- Closes the dry box of a pool robot and carries its pump; 50,000 a year.
- Datum: pump axis and tub's sealing face, up positive, mm.
- Tub opening: x -86 to 26, y ±121; flange 12.5 wide. Gasket lies 1.2 to 5.1 outside the opening.
- Tub pilots for 3.5 screws: (-94.5,±27) (-94.5,±80) (-90.8,±125.8) (-30,±129.5) (30.8,±125.8) (34.5,±76) (34.5,±26).
- Pump motor: 48 diameter, 53 long, face at +33, four M3 on a 34 circle, 15.9 pilot 2 high, 8 shaft with two 8x16x7 seals; main board 13 below it.
- Pump duct: three feet at +17, radius 46, at 60°, 180°, 300°.
- Two floats: underside +8.5, 4.2 holes at (-70,±63) (-44,±63).
- Connector M16, panel 4: (-70,15). Connectors and valve M10, panel 3: (-70,-15) (-16,84) (10,±108) (-16,-88). M3 electrodes: (-20,-62) (-8,-62).
- Chlorinated water, 0.03 MPa outside; up to 0.05 MPa inside.

The lid has to stay flat on its gasket and hold a motor that stands taller than the tub. I mould it in PBT-GF30, which is stiff and takes up little water.

The plate is 4 mm, which suits the large connector. Gas at 0.05 MPa is the worst load, and lifts the lid against its screws: over the 129 mm between their rows, 0.75 × 0.05 × 129² / 4² = 39 MPa in the flat areas, against a strength of about 130 MPa. At 3 m depth it sinks about 1 mm, within the 13 mm between the motor and the main board.

A dome with 3 mm walls and a 4 mm roof takes the motor from below. A 16 mm bore above it holds both seals in line with the shaft, and its mouth is tapered to lead them in. The smaller connectors clamp 3 mm, so each gets an 18 mm pocket underneath.

Bosses raise the duct's feet to height. The floats push onto 4.4 mm pegs and rest on low ribs.

The model, in FreeCAD:

```python
"""Box lid. The pump's axis stands at x = 100, y = 0, and the tub's sealing face at z = 107."""

import math
import FreeCAD as App
import Part
from FreeCAD import Vector

PUMP_X = 100
PILOT, CLEAR, BOSS = 2.8, 3.9, 7.4  # for the 3.5 screws
LEAD_IN = 0.4  # chamfer on seats and bores
BOX = (14, 126, 121, 4)  # inside: from x, to x, half width, radius
BOX_Z = 107
BOX_FLANGE = (12.5, 4.5)
BOX_LID = 4
BOX_SCREWS = [(5.5, 27), (5.5, 80), (9.2, 125.8), (70, 129.5), (130.8, 125.8), (134.5, 76), (134.5, 26)]
MOTOR_PILOT = 2
SEAL = (8, 16, 7)
PUMP_D, PUMP_Z, PUMP_PCD = 48, (87, 140), 34
M8 = {"mate": 8, "thread": (10, 0.75), "flange": (13, 3), "panel": 3, "tail": (12, 15), "nut": (12, 2.5), "insert": 5.4, "reach": 6.5, "ring": (10, 11), "elbow": (12.5, 19, 24)}
M12 = {"mate": 12, "thread": (16, 1.5), "flange": (20, 4), "panel": 4, "tail": (15, 19), "nut": (19, 3), "insert": 8.4, "reach": 8.5, "ring": (20, 14), "elbow": (19, 26, 29)}
ENTRIES = {"panel": ((30, 15), M12, 180), "optics": ((30, -15), M8, 180), "charger": ((84, 84), M8, 0),
           "left edge": ((110, -108), M8, 0), "right edge": ((110, 108), M8, 0)}  # in the box's lid: place, size, the way that the plug points
ELECTRODES, ELECTRODE_BOSS, RELIEF_VALVE = [(80, -62), (92, -62)], 1.5, (84, -88)
FLOAT, FLOAT_AT, FLOAT_Z, FLOAT_PEGS = (102, 66, 45), (21, 63), 115.5, (30, 56)
DUCT_FOOT_R = 46
DUCT_FOOT_Z = 124
DUCT_LEGS = (60, 180, 300)
BOX_TOP = BOX_Z + BOX_LID


def tan(degrees):
    return math.tan(math.radians(degrees))


def polar(radius, degrees, about=(0, 0)):
    return (about[0] + radius * math.cos(math.radians(degrees)), about[1] + radius * math.sin(math.radians(degrees)))


def pairs(places):
    """Each place on the left and on the right."""
    return [(x, side * y) for x, y in places for side in (-1, 1)]


def outline(plan, z, inset=0):
    """The closed wire at z round a plan (x0, x1, y0, y1, corner radius), moved inward by inset."""
    x0, x1, y0, y1, radius = plan
    x0, x1, y0, y1 = x0 + inset, x1 - inset, y0 + inset, y1 - inset
    if not radius:
        return Part.makePolygon([Vector(x0, y0, z), Vector(x1, y0, z), Vector(x1, y1, z), Vector(x0, y1, z), Vector(x0, y0, z)])
    r = radius - inset
    centres = [(x0 + r, y0 + r, 180), (x1 - r, y0 + r, 270), (x1 - r, y1 - r, 0), (x0 + r, y1 - r, 90)]
    arcs = [Part.makeCircle(r, Vector(x, y, z), Vector(0, 0, 1), a, a + 90) for x, y, a in centres]
    edges = []
    for arc, following in zip(arcs, arcs[1:] + arcs[:1]):
        edges += [arc, Part.makeLine(arc.valueAt(arc.LastParameter), following.valueAt(following.FirstParameter))]
    return Part.Wire(edges)


def block(plan, z0, z1, draft, inset=0):
    """A solid from the plan at z0 that narrows toward z1 by its draft."""
    return Part.makeLoft([outline(plan, z0, inset), outline(plan, z1, inset + abs(z1 - z0) * tan(draft))], True, True)


def peg(at, d, z0, z1, draft=0.5):
    """A round boss or hole of diameter d at z0 that narrows toward z1 by its draft."""
    height, start, way = abs(z1 - z0), Vector(at[0], at[1], z0), Vector(0, 0, math.copysign(1, z1 - z0))
    if not draft:
        return Part.makeCylinder(d / 2, height, start, way)
    return Part.makeCone(d / 2, d / 2 - height * tan(draft), height, start, way)


def lead_in(at, d, z, into, angle=45):
    """The chamfer at the mouth z of a bore of diameter d; into: the way that the bore goes, 1 or -1."""
    return peg(at, d + 2 * LEAD_IN, z, z + into * (LEAD_IN + 0.1) / tan(angle), angle)


def both_sides(shapes):
    return [*shapes, *(s.mirror(Vector(0, 0, 0), Vector(0, 1, 0)) for s in shapes)]


def evenly(count):
    return [360 * k / count for k in range(count)]


def spaced(count, pitch, middle=0):
    return [middle + pitch * (k - (count - 1) / 2) for k in range(count)]


BOX_PLAN = (BOX[0], BOX[1], -BOX[2], BOX[2], BOX[3])
DOME_Z = PUMP_Z[1] + BOX_LID
DUCT_FEET = [polar(DUCT_FOOT_R, a, (PUMP_X, 0)) for a in DUCT_LEGS]
PUMP_SCREWS = [polar(PUMP_PCD / 2, a + 45, (PUMP_X, 0)) for a in evenly(4)]


def float_pegs():
    return pairs([(x, FLOAT_AT[1]) for x in FLOAT_PEGS])


r, gland = PUMP_D / 2 + 0.6, PUMP_Z[1] + MOTOR_PILOT + 2 * SEAL[2] + 1.5
ports = [*((s, size) for s, size, _ in ENTRIES.values()), (RELIEF_VALVE, M8)]

dome = Part.makeCone(r + 3.6, r + 3, DOME_Z - BOX_Z, Vector(PUMP_X, 0, BOX_Z))
dome = dome.makeFillet(3, [e for e in dome.Edges if e.BoundBox.ZMin > DOME_Z - 0.01])

lid = block(BOX_PLAN, BOX_Z, BOX_TOP, 1, -BOX_FLANGE[0])
lid = lid.fuse([
    dome,
    peg((PUMP_X, 0), SEAL[1] + 6.4, DOME_Z, gland, 1),
    *(peg(s, BOSS, DUCT_FOOT_Z, BOX_TOP, -0.5) for s in DUCT_FEET),
    *(peg(s, 8, BOX_TOP, BOX_TOP + ELECTRODE_BOSS, 1) for s in ELECTRODES),
    *(peg(s, 4.4, BOX_TOP, FLOAT_Z + 14, 0.5) for s in float_pegs()),
    *both_sides([block((BOX[0], FLOAT_AT[0] + FLOAT[0] / 2, y - 1, y + 1, 0), BOX_TOP, FLOAT_Z, 1) for y in spaced(2, 44, FLOAT_AT[1])]),
]).removeSplitter()

lid = lid.cut([
    peg((PUMP_X, 0), 2 * r + 1.1, BOX_Z, PUMP_Z[1], 1),
    peg((PUMP_X, 0), SEAL[1], PUMP_Z[1], gland, 0),
    lead_in((PUMP_X, 0), SEAL[1], gland, -1, angle=15),
    *(peg(s, 3.2, PUMP_Z[1], DOME_Z, 0) for s in PUMP_SCREWS),
])
lid = lid.cut([
    *(peg(s, CLEAR + 0.2, BOX_Z, BOX_TOP, 1) for s in pairs(BOX_SCREWS)),
    *(peg(s, PILOT, DUCT_FOOT_Z, BOX_TOP) for s in DUCT_FEET),
    *(peg(s, 3.2, BOX_Z, BOX_TOP + ELECTRODE_BOSS, 0) for s in ELECTRODES),
])
lid = lid.cut([
    *(peg(s, size["thread"][0] + 0.2, BOX_Z, BOX_TOP, 0) for s, size in ports),
    *(peg(s, 18, BOX_Z, BOX_TOP - M8["panel"], 2) for s, size in ports if size is M8),
])

result = lid.removeSplitter()
Part.show(result)
```
